Please design the red breastplate that decorates a toy robot's chest and frames its round lens. It is for looks only, but children will pick at its edge: assume a 30 N pull.

Take x from the robot's middle, y forward and z up from the floor. The chest is a smooth double curve. Its front is at y 41 at z 222, y 44 at z 243 and y 35 at z 268, falling away to the sides. The lens is 22 mm across, centred at x 0, z 241, and stands proud of the chest.

The chest has three locating holes: 3.4 mm at x 0, z 222, and 3.3 mm at x ±17, z 264.5. Behind each there are 4 mm of free depth. Keep within z 212 to 280 and x ±38. Indoor use; 60,000 a year.

A thin curved plate that must be red right through, so that scratches do not show, is an injection moulding in coloured ABS.

The back follows the chest with a 0.1 mm gap for cement, and the plate is 1.4 mm thick. The outline is narrow at the bottom, swells round the lens and spreads to 69 mm at the shoulders. It leaves about 1,700 mm² to cement, so a 30 N pull is only about 0.02 MPa if it is spread evenly. Picking at one edge is harsher and needs a test.

The lens opening is about 22.6 mm at its narrowest and widens forward, so the tool draws cleanly and the lens drops in.

Three pegs, 3.1 mm at their tips, locate the plate while the cement sets. They are loose in their holes, because the cement does the holding. Solid pegs would be over twice as thick as the plate and would leave sink marks on its front. So each has a hole cored from its tip to the plate's back, 1.7 mm wide at the tip and 1.6 mm at the plate, which leaves a wall of 0.7 to 0.8 mm, little more than half the plate's thickness.

The model, in FreeCAD:

```python
"""Chest trim."""

import math
import FreeCAD as App
import Part
from FreeCAD import Vector


def both_sides(points):
    """A symmetric outline from its right half."""
    return [*points, *((-p[0], *p[1:]) for p in reversed(points) if p[0])]


DRAFT, PIN_DRAFT = 0.75, 0.6  # on ribs, bosses and windows
SKIN_DRAFT = 1.5
PEG_D = 3.0  # nominal; the pegs are 0.1 more at their tips
PEG_CORE_D = 1.7  # at the tips; solid pegs would leave sink marks on the front
TORSO = [(196.3, -34, 34, -27.5, 32, 2.7), (204, -36.8, 36.8, -28.5, 34, 2.5), (212, -43, 43, -31.5, 37, 2.4),
    (222, -50, 50, -35.5, 41, 2.3), (232, -53.3, 53.3, -38, 43, 2.3), (243, -52, 52, -39, 44, 2.3),
    (256, -48, 48, -38.5, 42, 2.4), (268, -44, 44, -36, 35, 2.5), (284.2, -40.5, 40.5, -31, 27.5, 2.5)]
TORSO_ENDS = dict(start=(2.5, "flat"), end=(8.2, "dome"), count=24)
TRIM = both_sides([(7, 216, 1.5), (10.5, 227.5, 3), (18.5, 241, 16), (13, 255, 2), (34.5, 274, 1), (33, 276.5, 1)])
TRIM_T, TRIM_PEGS = 1.4, [(0, 222), (17, 264.5), (-17, 264.5)]
LENS = (0, 241)
LENS_D = 22
SEAM = 10  # heights on the trim run from this y outward


def outline(points, y, grow=0.0):
    """A closed wire at y through corners (x, z, radius), grown all round."""
    corners = [Vector(p[0], p[1], 0) for p in points]
    sense = math.copysign(1, sum(a.cross(b).z for a, b in zip(corners, corners[1:] + corners[:1])))
    marks = []
    for k, (p, c) in enumerate(zip(points, corners)):
        a, b = (c - corners[k - 1]).normalize(), (corners[(k + 1) % len(corners)] - c).normalize()
        c = c + Vector(a.y + b.y, -a.x - b.x, 0) * (sense * grow / (1 + a.dot(b)))
        r, turn = max(p[2] + math.copysign(1, a.cross(b).z) * sense * grow, 0.1), math.acos(a.dot(b)) / 2
        mark = [c - a * (r * math.tan(turn)), c + (b - a).normalize() * (r / math.cos(turn) - r), c + b * (r * math.tan(turn))]
        marks.append([Vector(q.x, y, q.y) for q in mark])
    edges = []
    for mark, after in zip(marks, marks[1:] + marks[:1]):
        edges.append(Part.Arc(*mark).toShape())
        if (after[0] - mark[-1]).Length > 1e-6:
            edges.append(Part.LineSegment(mark[-1], after[0]).toShape())
    return Part.Wire(edges)


def pad(points, h0=-1, h1=60, draft=DRAFT, grow=0.0):
    """An outline that narrows outward."""
    less = (h1 - h0) * math.tan(math.radians(draft))
    return Part.makeLoft([outline(points, SEAM + h0, grow), outline(points, SEAM + h1, grow - less)], True, True)


def pin(place, d, h0, h1, draft=DRAFT):
    """A round from h0 to h1: d across at h0, narrowing by the draft."""
    x, z = place
    return Part.makeCone(d / 2, d / 2 - (h1 - h0) * math.tan(math.radians(draft)), h1 - h0,
        Vector(x, SEAM + h0, z), Vector(0, 1, 0))


def bore(place, d, h0, h1=60, draft=DRAFT):
    return pin(place, d, h0, h1, -draft)


def spline(points, first, last):
    """A smooth cubic through points at even parameters, with the given derivatives at its ends."""
    ratios, slopes = [0], [first]
    for a, b in zip(points, points[2:]):
        ratios.append(1 / (4 - ratios[-1]))
        slopes.append(((b - a) * 3 - slopes[-1]) * ratios[-1])
    slopes.append(last)
    n = len(points) - 1
    for k in range(n - 1, 0, -1):
        slopes[k] = slopes[k] - slopes[k + 1] * ratios[k]
    poles = [points[0], points[0] + first * (1 / 3)]
    for k in range(1, n):
        poles.append(points[k] * 2 - points[k + 1] + (slopes[k] * 2 + slopes[k + 1]) * (1 / 3))
    poles += [points[n] - last * (1 / 3), points[n]]
    curve = Part.BSplineCurve()
    curve.buildFromPolesMultsKnots(poles, [4] + [1] * (n - 1) + [4], [float(k) for k in range(n + 1)], False, 3)
    return curve.toShape()


def arch(s, lo, hi, base, high, power, slope, tilt):
    """Half a section, from its base out to the given height, leaning in by the draft."""
    middle, half = (lo + hi) / 2, (hi - lo) / 2
    lean = min(slope * abs(high), 0.6 * half)
    turns = [k * math.pi / 200 for k in range(201)]
    rise = [math.sin(t) ** (2 / power) if 0 < k < 200 else 0 for k, t in enumerate(turns)]
    fine = [Vector(middle + (half - lean * r) * math.copysign(abs(math.cos(t)) ** (2 / power), math.cos(t)),
        base + high * r, s + tilt * abs(high) * r) for t, r in zip(turns, rise)]
    run = [0]
    for a, b in zip(fine, fine[1:]):
        run.append(run[-1] + (b - a).Length)
    points = [fine[0]]
    for k in range(1, 12):
        d = run[-1] * k / 12
        i = max(j for j, length in enumerate(run) if length <= d)
        points.append(fine[i] + (fine[i + 1] - fine[i]) * ((d - run[i]) / (run[i + 1] - run[i])))
    points.append(fine[-1])
    ways = [Vector(-lean, way * high, way * tilt * abs(high)).normalize() * (run[-1] / 12) for way in (1, -1)]
    return spline(points, *ways)


def closed_end(row, depth, how):
    """Rows that close an end over a depth: as a "dome", or "flat" with a rounded edge."""
    s, lo, hi, under, over, n = row
    middle, rows = (lo + hi) / 2, []
    for f in (0.15, 0.3, 0.45, 0.6, 0.75, 0.87, 0.95, 0.99, 1):
        drop = 1 - math.sqrt(1 - f * f)
        wide, high = {"dome": (f, f), "flat": (1, 1)}[how]
        edge = abs(depth) * (1 - f) * (how == "flat")
        rows.append((s + depth * drop, middle + (lo - middle) * wide + edge, middle + (hi - middle) * wide - edge,
            under * high + edge, over * high - edge, n))
    return rows


def even(rows, count):
    """Rows at even steps, on curves that pass through the given ones and never overshoot them."""
    steps = [math.hypot(b[0] - a[0], max(abs(v - u) for u, v in zip(a[1:5], b[1:5]))) for a, b in zip(rows, rows[1:])]
    rates = [[(v - u) / h for u, v in zip(a, b)] for a, b, h in zip(rows, rows[1:], steps)]
    slopes = [rates[0], *([2 * p * q / (p + q) if p * q > 0 else 0 for p, q in zip(a, b)] for a, b in zip(rates, rates[1:])), rates[-1]]
    out = []
    for i in range(count):
        s, k = i * sum(steps) / (count - 1), 0
        while k < len(steps) - 1 and s > steps[k]:
            s, k = s - steps[k], k + 1
        t, h = s / steps[k], steps[k]
        out.append([(1 + 2 * t) * (1 - t) ** 2 * a + t * (1 - t) ** 2 * h * p + t * t * (3 - 2 * t) * b + t * t * (t - 1) * h * q
            for a, b, p, q in zip(rows[k], rows[k + 1], slopes[k], slopes[k + 1])])
    return out


def skin(rows, wall, start, end, count):
    """A smooth solid through rows on the front of a seam, a wall inside them. start, end: (depth, how) closes that end."""
    near = lambda rows, k: (rows[max(k - 1, 0)], rows[min(k + 1, len(rows) - 1)])
    slope = lambda a, b, i: (b[i] - a[i]) / (b[0] - a[0])
    rows = [(r[0], *(r[i] + wall * math.hypot(1, slope(*near(rows, k), i)) * (1 if i % 2 else -1) for i in range(1, 5)), r[5])
        for k, r in enumerate(rows)]
    for way, how in ((1, start), (-1, end)):
        first, *rest = rows[::way]
        depth = max(how[0] - wall, 1)
        rows = (closed_end((first[0] + way * wall, *first[1:]), way * depth, how[1]) + rest)[::way]
    rows, wires = even(rows, count), []
    for k, (s, lo, hi, under, over, n) in enumerate(rows):
        lean = math.tan(math.radians(SKIN_DRAFT)) * min(math.hypot(1, max(abs(slope(*near(rows, k), i)) for i in (1, 2))), 4)
        base, tilt = -0.5 - 0.04 * wall, math.tan(math.radians(DRAFT)) * (1 - 2 * k / (count - 1))
        edge = arch(s, lo, hi, base, over - base, n, lean, tilt)
        line = Part.LineSegment(edge.valueAt(edge.LastParameter), edge.valueAt(edge.FirstParameter)).toShape()
        wires.append(Part.Wire([edge, line]))
    return Part.makeLoft(wires, True, False, False, 8)


def torso_skin(wall=0.0):
    return skin(TORSO, wall, **TORSO_ENDS)


def make_chest_trim():
    form = torso_skin(-TRIM_T - 0.1).common(pad(TRIM, -2, grow=0.3))
    form = form.cut(bore(LENS, LENS_D + 0.3, 28, draft=2))
    hollow = torso_skin(-0.1)
    for p, h in zip(TRIM_PEGS, (27.5, 22, 22)):  # pegs, cored as far as the plate's back
        peg = bore(p, PEG_D + 0.1, h, 60, PIN_DRAFT).cut(pin(p, PEG_CORE_D, h - 0.5, 61, PIN_DRAFT))
        hollow = hollow.cut(peg)
    return form.cut(hollow)


result = make_chest_trim()
Part.show(result)
```
